Design the pair of side engines that a toy pod stands on. Datum: centre of the pod's flat foot, z up, nose toward −y, mm.

1. The foot is 38.7 wide from side to side, with a recess 18.5 across and 3.9 deep. Above it the pod is a ball of radius 40, centred at z 35.
2. A hand screw comes down through the foot: plain shank 12 across down to z 1.5, thread 10 × 3 below it, tip at z −18. A child takes the engines off with it.
3. The pod stands on the engines on a table, with the screw's tip off the surface.
4. Each engine's rear is closed by a cap with a spigot 28.6 across and 2.5 long, at y 33.
5. They should read as engines, with open intakes and side vents.
6. A child presses on the pod with 110 N.
7. 50,000 a year.

The screw's tip and the ball place the engines. Cylinders of 32 mm with their axes at z −3 reach z −19, which leaves the tip 1 mm off the table. At x ±42 an axis is 56.6 mm from the ball's centre, so the cylinder clears the ball by 0.6 mm.

Both engines and the beam between them are one ABS injection moulding with 1.8 mm walls, parted through the axes. Slides form intakes, bores and vents.

The beam is a channel 26 mm wide and 9.5 mm deep, with two inner ribs of 1.2 mm. Each engine carries 55 N, 23 mm outside the foot's edge: 1,265 × 6.2 / 765 = 10 MPa.

A collar 18 mm across and 3.7 mm high locates in the foot's recess. The thread below it is a single turn, which two straight core pins form, so nothing in the mould has to unscrew.

The part in FreeCAD (millimetres):

```python
"""Engines. Both side engines and the beam between them. The origin is the middle of the pod's ball, 35 above the brief's datum."""

import math

import FreeCAD as App
import Part
from FreeCAD import Vector

SIDES = (1, -1)  # left, right
WALL = 1.8
DRAFT = 1
PLAY = 0.2  # a side, in running fits
MAJOR_R = 5
PITCH = 3
FLANK = 0.7  # rise of a flank for each mm of depth
NUT_R, NUT_CREST_R, NUT_CREST = MAJOR_R + PLAY, 4.25, 0.8
NUT_WRAP, NUT_Z = 340 / 360, -3  # a socket's thread is one moulded-in turn, this far under its face, in a bore that guides the screw
NUT_TUBE_D = 15
NUT_L = 9.5
COLLAR_D, COLLAR_BORE, COLLAR_H, COLLAR_FLOOR = 18, 14.5, 3.7, 1


def polar(radius, angle):
    return radius * math.cos(math.radians(angle)), radius * math.sin(math.radians(angle))


def figure(*corners):
    """A closed wire through corners (x, y), or (x, y, radius) where they are rounded."""
    points = [Vector(c[0], c[1], 0) for c in corners]
    count = len(points)
    bends = []
    for i, corner in enumerate(corners):
        point = points[i]
        if len(corner) > 2:
            radius = corner[2]
            back = (points[i - 1] - point).normalize()
            ahead = (points[(i + 1) % count] - point).normalize()
            half = back.getAngle(ahead) / 2
            reach = radius / math.tan(half)
            middle = point + (back + ahead).normalize() * (radius / math.sin(half) - radius)
            bends.append((point + back * reach, middle, point + ahead * reach))
        else:
            bends.append((point, None, point))
    edges = []
    for i, (start, middle, end) in enumerate(bends):
        if middle is not None:
            edges.append(Part.Arc(start, middle, end).toShape())
        edges.append(Part.LineSegment(end, bends[(i + 1) % count][0]).toShape())
    return Part.Wire(edges)


def oblong(length, width, radius=0):
    """A rectangle with rounded corners; a slot if they meet."""
    x, y = length / 2, width / 2
    if 2 * radius >= min(length, width):
        x -= y
        return Part.Wire([
            Part.LineSegment(Vector(-x, -y, 0), Vector(x, -y, 0)).toShape(),
            Part.Arc(Vector(x, -y, 0), Vector(x + y, 0, 0), Vector(x, y, 0)).toShape(),
            Part.LineSegment(Vector(x, y, 0), Vector(-x, y, 0)).toShape(),
            Part.Arc(Vector(-x, y, 0), Vector(-x - y, 0, 0), Vector(-x, -y, 0)).toShape(),
        ])
    rounding = (radius,) if radius else ()
    return figure(*[(*corner, *rounding) for corner in ((-x, -y), (x, -y), (x, y), (-x, y))])


def drafted(length, width, height, radius=0, draft=DRAFT):
    """An oblong block that narrows as it leaves the XY plane, upward or downward."""
    inset = abs(height) * math.tan(math.radians(draft))
    base = oblong(length, width, radius)
    end = oblong(length - 2 * inset, width - 2 * inset, radius - inset if radius else 0)
    end.translate(Vector(0, 0, height))
    return Part.makeLoft([base, end], True, True)


def turned(*corners):
    """Revolves corners (radius, height) about the y axis."""
    return Part.Face(figure(*corners)).revolve(Vector(0, 0, 0), Vector(0, 1, 0), 360)


def post(z, d, length, way=1, draft=DRAFT):
    """A round post or hole, d across at its plane, that narrows along its length; it widens with a negative draft."""
    end_r = d / 2 - length * math.tan(math.radians(draft))
    return Part.makeCone(d / 2, end_r, length, Vector(0, 0, z), Vector(0, 0, way))


def ridge(root_r, crest_r, crest, start, turns, phase):
    """A length of thread about z; at angle 0 its middle lies at the phase, or whole pitches from it."""
    root = crest / 2 + FLANK * abs(crest_r - root_r)
    section = Part.makePolygon([
        Vector(root_r, 0, -root),
        Vector(crest_r, 0, -crest / 2),
        Vector(crest_r, 0, crest / 2),
        Vector(root_r, 0, root),
        Vector(root_r, 0, -root),
    ])
    helix = Part.makeHelix(PITCH, turns * PITCH, (root_r + crest_r) / 2)
    thread = Part.Wire(helix).makePipeShell([section], True, True)
    thread.rotate(Vector(0, 0, 0), Vector(0, 0, 1), (start - phase) / PITCH * 360)
    thread.translate(Vector(0, 0, start))
    return thread


STRINGER_X, STRINGER_T = 6, 1.2  # the beam's two ribs: distance from its middle, and thickness

BALL_FLOOR = -35
ENGINE_X = 42
ENGINE_Z = -38
ENGINE_R = 16
ENGINE_Y = (-31, 33)
INTAKE_DEEP, INTAKE_RING_R = 11, 7.5
BEAM_W, BEAM_UNDER = 26, BALL_FLOOR - NUT_L
VENTS, VENT_W = (-1, 7, 15), 3


def vents(side):
    slots = []
    x_dir, z_dir = Vector(0, *polar(1, -68)), Vector(side, 0, 0)
    turn = App.Rotation(x_dir, z_dir.cross(x_dir), z_dir, "ZXY")
    for y in VENTS:
        place = App.Placement(Vector(side * (ENGINE_X + ENGINE_R + 2), y, ENGINE_Z), turn)
        slots.append(drafted(10, VENT_W, -5.2, VENT_W).transformed(place.toMatrix()))
    return slots


bore, front, rear = ENGINE_R - WALL, *ENGINE_Y

# The beam
upper, lower = [
    drafted(2 * ENGINE_X, BEAM_W, height - ENGINE_Z).translated(Vector(0, 0, ENGINE_Z))
    for height in (BALL_FLOOR, BEAM_UNDER)
]
engines = upper.fuse(lower).removeSplitter()

# Its hollow, in which the tube of the socket and two ribs are left standing
hollow = drafted(2 * (ENGINE_X - ENGINE_R) - 1, BEAM_W - 2 * WALL, BALL_FLOOR - WALL - BEAM_UNDER, 1)
hollow.translate(Vector(0, 0, BEAM_UNDER))
hollow = hollow.cut(post(BEAM_UNDER, NUT_TUBE_D - 0.3, NUT_L + 1, draft=-2 * DRAFT))
for side in SIDES:
    stringer = drafted(2 * ENGINE_X, STRINGER_T, NUT_L, draft=-0.6)
    hollow = hollow.cut(stringer.translated(Vector(0, side * STRINGER_X, BEAM_UNDER)))
engines = engines.cut(hollow)

for side in SIDES:
    axis = Vector(side * ENGINE_X, 0, ENGINE_Z)
    floor = front + INTAKE_DEEP
    body = turned((0, front), (ENGINE_R, front, 0.6), (ENGINE_R, rear), (0, rear))
    engines = engines.fuse(body.translated(axis)).removeSplitter()
    hollows = [
        turned((0, front), (INTAKE_RING_R - 1.2, front), (INTAKE_RING_R - 1.4, floor), (0, floor)),
        turned((INTAKE_RING_R, front), (bore + 0.5, front), (bore, floor, 1), (INTAKE_RING_R + 0.2, floor)),
        turned((0, floor + WALL), (bore - 0.4, floor + WALL, 1), (bore + 0.2, rear), (0, rear)),
    ]
    for shape in hollows:
        engines = engines.cut(shape.translated(axis))
    for vent in vents(side):
        engines = engines.cut(vent)

# Collar that locates a module which is clamped, with the thread under it
rim = COLLAR_BORE / 2
collar = turned((0, 0), (COLLAR_D / 2, 0), (COLLAR_D / 2 - 0.1, COLLAR_H, 0.5), (rim + 0.1, COLLAR_H, 0.5), (rim, COLLAR_FLOOR), (0, COLLAR_FLOOR))
collar.rotate(Vector(0, 0, 0), Vector(1, 0, 0), 90)
collar.translate(Vector(0, 0, BALL_FLOOR))
engines = engines.fuse(collar).removeSplitter()

# The socket's bore and its turn of thread, which two straight core pins form between them
middle = BALL_FLOOR + NUT_Z
for way in SIDES:
    engines = engines.cut(post(middle, 2 * NUT_R, NUT_L + 2, way, -DRAFT))
thread = ridge(NUT_R + 0.2, NUT_CREST_R, NUT_CREST, -NUT_WRAP * PITCH / 2, NUT_WRAP, 0)
engines = engines.fuse(thread.translated(Vector(0, 0, middle)))

result = engines
Part.show(result)
```
